A tilting camera housing carries two small weights that bring its centre of mass onto the axes, so that its motors needn't hold it up. Each must weigh about 7.5 g. It sits in a round pocket 20.6 mm across and 2.2 mm deep, and may stand up to 1.5 mm proud. One M2 × 4 screw, with a head 4 mm across and 1.6 mm high, holds it in a 3 mm long threaded insert under the pocket's floor. The head is out in the weather and is handled. The need is 300 a year.

The pocket limits the diameter to about 20 mm and the height to 3.7 mm, so the material has to be dense. Brass at 8.5 g/cm³ gives 7.6 g in a disc 20 mm across and 3 mm thick. Aluminium would have to be over 9 mm thick.

Brass also turns easily and doesn't rust under its paint. The disc is turned, drilled, counterbored and parted from bar in one set-up.

It stands 0.8 mm out of the pocket, with 0.3 mm of play round it. Both rims have 0.4 mm chamfers, which ease it into the pocket and leave no sharp edge for a hand.

The counterbore is 4.6 mm across and 1.8 mm deep, so the screw's head lies 0.2 mm below the surface. Under the head 1.2 mm of brass remains. The 4 mm screw then reaches 2.8 mm into the 3 mm insert, nearly its full length.

The model, in FreeCAD:

```python
"""Balance weight. It bears on z = 0."""

import FreeCAD as App
import Part
from FreeCAD import Vector

HOLE_22 = 2.6
LEAD_IN = 0.4
WEIGHT_D = 20
WEIGHT_T = 3
WEIGHT_SINK = (4.6, 1.8)

weight = Part.makeCylinder(WEIGHT_D / 2, WEIGHT_T)
rims = [e for e in weight.Edges if isinstance(e.Curve, Part.Circle)]
weight = weight.makeChamfer(LEAD_IN, rims)

hole = Part.makeCylinder(HOLE_22 / 2, WEIGHT_T + 2, Vector(0, 0, -1))
sink = Part.makeCylinder(WEIGHT_SINK[0] / 2, WEIGHT_SINK[1] + 1, Vector(0, 0, WEIGHT_T - WEIGHT_SINK[1]))
weight = weight.cut(hole).cut(sink)

result = weight
Part.show(result)
```
